The public sees this part first: crown, sides and face of a hire robot's box-shaped white head. It must come off for repairs, and survive falls.

Origin: middle of the neck's nodding axis; x across, y to the back, z up. 100 a year.

- Inner frame: 124.2 mm wide, from y = -81.1 to 72, from z = -31 to 60.1. Its floor and back wall are 2.5 mm thick, the wall with 3.6 mm holes for M3 screws at x = ±57, z = -22 and 55. Inside, from y = 52 back, a shelf with its top at z = 48.5 runs under the upper two, and an upright with its outer face at x = ±50.5 stands beside each.
- Two pegs on the frame, 6 mm across and 8 long, point forward from y = -70 at x = ±31, z = -22.
- Face panel: 96 x 70 x 2 mm, centred at z = 15, bonded in flush.
- An ear is bonded to each side, on 5 mm pegs at (y, z) = (10, 25) and (45, 40).
- Nothing may hang below z = -31, where the shoulders pass.
- Frame and hood may each be off size by a few tenths.

The hood slides on from the front, so it is a box open below and behind. That puts all the screws at the back, out of sight.

Its outside is 130 x 156 x 94 mm with 2.5 mm walls, and the frame has 0.4 mm of play on each side. Edges are rounded by 1.5 mm, which keeps the box look but takes paint.

In front, two blocks have 6.6 mm holes for the 6 mm pegs. That room absorbs the scatter of two parts that must also meet four screws behind. There, 12 mm blocks carry melted-in M3 inserts, because the hood will come off often.

The face panel drops into a recess 2 mm deep and rests on a ledge 4.4 mm wide, which gives the adhesive its area. Holes of 5.4 mm place the ears.

Blocks and ledge inside a deep box would make an expensive mould for 100 a year. I print it in PA12, which bends before it breaks, and paint it white.

The model, in FreeCAD:

```python
"""Head hood. Crown, sides and face; it slides on from the front."""

import FreeCAD as App
import Part
from FreeCAD import Vector

X = Vector(1, 0, 0)
Y = Vector(0, 1, 0)
BOTH = (1, -1)
INSERT_D, INSERT_LENGTH = 4, 4
WALL = 2.5
HEAD_W, HEAD_FRONT, HEAD_BACK, HEAD_LOW, HEAD_TOP, HEAD_EDGE = 130, -84, 72, -31, 63, 1.5
FACE, FACE_Z, FACE_T, FACE_LEDGE = (96, 70), 15, 2, 4
EAR_PEGS = [(10, 25), (45, 40)]
PEG_D = 5
HEAD_SCREWS = [(s * 57, z) for s in BOTH for z in (-22, 55)]
HEAD_PEGS, HEAD_PEG_Y, HEAD_PEG = [(s * 31, -22) for s in BOTH], -70, (6, 8)  # the inner frame's pegs, which hold the hood's front
HEAD_PEG_PLAY = 0.6
PRINT_PLAY = 0.4


def block(xs, ys, zs):
    return Part.makeBox(xs[1] - xs[0], ys[1] - ys[0], zs[1] - zs[0], Vector(xs[0], ys[0], zs[0]))


def drill(points, into, d, depth):
    return [Part.makeCylinder(d / 2, depth, Vector(*p), into) for p in points]


def face_plate(grow, depth):
    w, h = FACE[0] / 2 + grow, FACE[1] / 2 + grow
    plate = block((-w, w), (HEAD_FRONT, HEAD_FRONT + depth), (FACE_Z - h, FACE_Z + h))
    return plate.makeFillet(2, [e for e in plate.Edges if e.BoundBox.YLength > depth / 2])


half = HEAD_W / 2
hood = block((-half, half), (HEAD_FRONT, HEAD_BACK), (HEAD_LOW, HEAD_TOP))
hood = hood.makeFillet(HEAD_EDGE, [e for e in hood.Edges if e.CenterOfMass.y < HEAD_BACK - 1 and e.CenterOfMass.z > HEAD_LOW + 1])
hood = hood.cut(block((WALL - half, half - WALL), (HEAD_FRONT + WALL, HEAD_BACK), (HEAD_LOW, HEAD_TOP - WALL)))

hood = hood.fuse(face_plate(FACE_LEDGE, FACE_T + 2)).removeSplitter()
hood = hood.cut(face_plate(PRINT_PLAY, FACE_T))
hood = hood.cut(face_plate(-FACE_LEDGE, FACE_T + 2))

for x, z in HEAD_SCREWS:
    hood = hood.fuse(block((x - 6, x + 6), (HEAD_BACK - WALL - 10, HEAD_BACK - WALL), (z - 6, z + 6)))
hood = hood.removeSplitter()
hood = hood.cut(drill([(x, HEAD_BACK - WALL, z) for x, z in HEAD_SCREWS], -Y, INSERT_D, INSERT_LENGTH + 3))

for x, z in HEAD_PEGS:
    hood = hood.fuse(block((x - 6, x + 6), (HEAD_FRONT + WALL, HEAD_PEG_Y - PRINT_PLAY), (z - 6, z + 6)))
hood = hood.removeSplitter()
hood = hood.cut(drill([(x, HEAD_PEG_Y, z) for x, z in HEAD_PEGS], -Y, HEAD_PEG[0] + HEAD_PEG_PLAY, HEAD_PEG[1] + 1))

for s in BOTH:
    hood = hood.cut(drill([(s * half, y, z) for y, z in EAR_PEGS], X * -s, PEG_D + PRINT_PLAY, WALL))

result = hood.removeSplitter()
Part.show(result)
```
